- Holds the tilt gearmotor and its pinion inside a camera head.
- Datum: head's middle; x along the tilt axis, z towards the lens.
- Motor: axis parallel to x at z -14.5, 12 wide, 10 high, 25.2 long behind its face; M1.6 threads 4.5 each side; boss 3.96 across.
- Pinion: teeth 8.3 across, x 9.7 to 13.3; journals 4.46 across, 1.3 long towards the motor, 2.7 on the far side. The far one has a bush, 9 outside and 2.6 long, with a flat 2.85 from its axis on the clutch's side.
- Clutch on the tilt axis from x 8: 20 across, with a 22.7 gear from x 10 to 13. It needs a rest until its shaft is pushed in.
- Head: ledges at z -9.3, beyond y ±7.5, up to x 5, with M2.5 threads at x 2, y ±10.3. Room x ±18.5, y ±13, within a circle 38.6 across about z, corners of radius 5.1, floor z -21.
- Load: 48 N on the pinion.
- 30 a year.

The pinion needs a bearing on both sides of its teeth, so that the gearhead gives only torque. Making the bracket of phosphor bronze turns its own wall into one of them. The short journal then runs at about 27 / (4.46 × 1.2) = 5 MPa.

It is milled from solid. The wall block spans x 7.6 to 16. Its back, 2 mm thick, carries the motor and the 4.5 mm journal bore. From the front, a 9 mm seat takes the pinion's teeth and then the bush. Both seats are cut in one set-up, so they line up.

The motor's face at x 7.6 leaves 0.9 mm behind its tail. The block's top is hollowed to 20.8 mm about the tilt axis, as a cradle for the clutch, and to 23.6 mm where the gear turns.

A foot 2.2 mm thick reaches back over the motor with 0.2 mm to spare. It rests on the two ledges and takes a screw at each side.

The model, in build123d:

```python
"""Tilt bracket. Its wall carries the motor and one end of the pinion; a bush in its face carries the other."""

import math
from build123d import *

CLEAR = {1.6: 1.8, 2: 2.4, 2.5: 2.9, 3: 3.4, 4: 4.5, 5: 5.5}
CONE = 2.24  # head of a countersunk screw, in diameters
SPUR_M = 0.5
SPUR_PINION = 14
SPUR_WHEEL = 44
SPUR_CENTRES = SPUR_M * (SPUR_PINION + SPUR_WHEEL) / 2
WHEEL_W = 3
WHEEL_ROOM_R = 11.8
PINION_W = 3.6
PINION_JOURNAL = 4.5
PINION_PLAY = 0.1
PINION_SEAT_D = 9
PINION_BUSH_L = 2.6
CLUTCH_D = 20
CLUTCH_FLANGE_T = 1.2
CLUTCH_L = 10.2
CLUTCH_PLAY = 0.4
LINING_T = 0.8
WHEEL_AT = CLUTCH_FLANGE_T + LINING_T  # from the back of the hub
PINION_AT = WHEEL_AT + (WHEEL_W - PINION_W) / 2
TILT_CLUTCH = 18.2
BRACKET_LEDGE = -9.3
BRACKET_BACK, BRACKET_T, BRACKET_HALF, BRACKET_LEG, BRACKET_FOOT, SMALL_HOLE = -0.4, 2.2, 12.6, 10.4, -20.5, 2.7
TILT_HUB = TILT_CLUTCH - CLUTCH_L
TILT_FACE, BRACKET_WALL = TILT_HUB - CLUTCH_PLAY, TILT_HUB + PINION_AT - PINION_PLAY  # the two sides of the wall that carries the motor
BRACKET_FACE = BRACKET_WALL + PINION_W + 2 * PINION_PLAY + PINION_BUSH_L
LEDGE_Y, TILT_MOTOR_SCREW, TILT_MOTOR_SINK = 10.3, 4.5, 4.2
BRACKET_SCREWS, HEAD_BOARD_SCREWS = [[(x, side * LEDGE_Y) for side in (-1, 1)] for x in (2, -7)]
TOP = (Align.CENTER, Align.CENTER, Align.MAX)


def polar(radius, angle):
    return radius * math.cos(math.radians(angle)), radius * math.sin(math.radians(angle))


def ring_of(radius, count, first=0):
    return [polar(radius, first + 360 * k / count) for k in range(count)]


TILT_MOTOR_SCREWS = ring_of(TILT_MOTOR_SCREW, 2, 90)


def on_x(x, spots, way=1):
    return [Pos(x, y, z) * Rot(0, 90 * way, 0) for y, z in spots]


def on_z(z, spots, way=1):
    return [Pos(x, y, z) * Rot(90 - 90 * way, 0, 0) for x, y in spots]


def bored(sites, d, depth, lead=0):
    with Locations(*sites):
        Cylinder(d / 2, depth, align=TOP, mode=Mode.SUBTRACT)
        if lead:
            Cone(d / 2, d / 2 + lead, lead, align=TOP, mode=Mode.SUBTRACT)


def countersunk(sites, m, depth):
    bored(sites, CLEAR[m], depth)
    with Locations(*sites):
        Cone(0, CONE * m / 2, CONE * m / 2, align=TOP, mode=Mode.SUBTRACT)


axle, screws, top = [(0, -SPUR_CENTRES)], [(y, -SPUR_CENTRES) for _, y in TILT_MOTOR_SCREWS], BRACKET_LEDGE + BRACKET_T
with BuildPart() as bracket:
    with Locations((TILT_FACE, 0, top)):
        Box(TILT_FACE - BRACKET_BACK, 2 * BRACKET_HALF, BRACKET_T, align=(Align.MAX, Align.CENTER, Align.MAX))
        Box(BRACKET_FACE - TILT_FACE, 2 * BRACKET_LEG, top - BRACKET_FOOT, align=(Align.MIN, Align.CENTER, Align.MAX))
    # The clutch lies in this cradle until its shaft is pushed through it, and is then carried by the shaft.
    bored(on_x(BRACKET_FACE, [(0, 0)]), CLUTCH_D + 2 * CLUTCH_PLAY, BRACKET_FACE - TILT_FACE)
    for spots, d in (([(0, 0)], 2 * WHEEL_ROOM_R), (axle, PINION_SEAT_D), (screws, TILT_MOTOR_SINK)):
        bored(on_x(BRACKET_FACE, spots), d, BRACKET_FACE - BRACKET_WALL)
    bored(on_x(BRACKET_WALL, axle), PINION_JOURNAL, BRACKET_WALL - TILT_FACE)
    countersunk(on_x(BRACKET_WALL, screws), 1.6, BRACKET_WALL - TILT_FACE)
    bored(on_z(top, BRACKET_SCREWS), SMALL_HOLE, BRACKET_T)

result = bracket.part
```
